Below the right knee of a child's walking exoskeleton, a bar 40 mm high and 18 mm thick carries the shin cuff, and this piece guides the bar on the leg's link so that it can be set forward or back. Taken from the knee's axis and the link's middle plane, the link's inner face lies at 16 mm, is 34 mm wide to each side, and has M5 threads 130 mm down, 16 mm ahead and 16 mm behind; the bar's centre runs 123 mm down and 34.3 mm inboard. The bar's rear end moves from 27 mm behind the knee's line to 22 mm ahead of it, and an M10×1 index pin in a 13 mm bush, 9 mm long, locks it from the outer side, 46 mm ahead. At peak the cuff pushes with 490 N, forward or back, up to 126 mm inboard, where the cuff's innermost setting puts it; 60 are needed a year.

The bar must slide and still take a twist of 490 N × 92 mm = 45 N m. So it runs in a closed sleeve with 0.3 mm of play on each side and walls of 8 to 9 mm. The rear end is shut 27 mm behind the knee's line, which makes it the stop. The front is open 58 mm ahead.

Two countersunk M5 screws hold the 9 mm outer wall to the link. Their heads lie flush, so the bar passes over them, and 12 mm holes in the opposite wall let the key in. The index pin's bush is beside the link, not on it: at 46 mm it clears the link's 34 mm.

One printed PA12 piece has sleeve, stop and screw access without a mould. The weak spot is the foremost setting. Only 36 mm of bar is then left in the sleeve, and each end presses on the walls with about 1,250 N at peak, which needs a test.

The part in CadQuery (millimetres):

```python
"""Right shin holder. The sleeve's closed end is the band's stop."""

import cadquery as cq

PLUNGER_THREAD = 9
THREADED_BUSH_D = 13
SOCKET_HALF_T = 16
CUFF_SCREWS = [(-16, -130), (16, -130)]
SHIN_Y = -123
SHIN_BAND = (40, 18)
SHIN_SIDE_Z = -34.3
SHIN_PIN_X = 46
SHIN_TAIL = 8
SHIN_DEPTH = (-35, 14)


def block(x0, x1, y0, y1, z0, z1):
    return cq.Workplane("XY", origin=(x0, y0, z0)).box(x1 - x0, y1 - y0, z1 - z0, centered=False)


BAND_H, BAND_T = SHIN_BAND[0] / 2, SHIN_BAND[1] / 2
SLEEVE_PLAY, SLEEVE_WALL, BOSS_T = 0.3, 8, PLUNGER_THREAD
HOLDER_FACE = SHIN_SIDE_Z + BAND_T + SLEEVE_PLAY

end, half = SHIN_TAIL + SHIN_DEPTH[0], BAND_H + SLEEVE_PLAY
floor = SHIN_SIDE_Z - BAND_T - SLEEVE_PLAY

holder = (
    block(end - SLEEVE_WALL, SHIN_PIN_X + 12, SHIN_Y - half - SLEEVE_WALL, SHIN_Y + half + SLEEVE_WALL, floor - SLEEVE_WALL, -SOCKET_HALF_T)
    .edges("|X")
    .fillet(4)
    .cut(block(end, 100, SHIN_Y - half, SHIN_Y + half, floor, HOLDER_FACE))
)

# The holes for the countersunk M5 screws, ISO 10642, sunk from inside the sleeve
holder = (
    holder.copyWorkplane(cq.Workplane("YX", origin=(0, 0, HOLDER_FACE)))
    .pushPoints([(y, x) for x, y in CUFF_SCREWS])
    .cskHole(5.5, 2.24 * 5, 90, depth=BOSS_T)
)

# Access to the screws through the opposite wall
holder = holder.cut(
    cq.Workplane("XY", origin=(0, 0, HOLDER_FACE)).pushPoints(CUFF_SCREWS).circle(12 / 2).extrude(-30)
)

# The threaded bush
holder = holder.cut(
    cq.Workplane("XY", origin=(SHIN_PIN_X, SHIN_Y, SHIN_SIDE_Z)).circle(THREADED_BUSH_D / 2).extrude(30)
)

result = holder
```
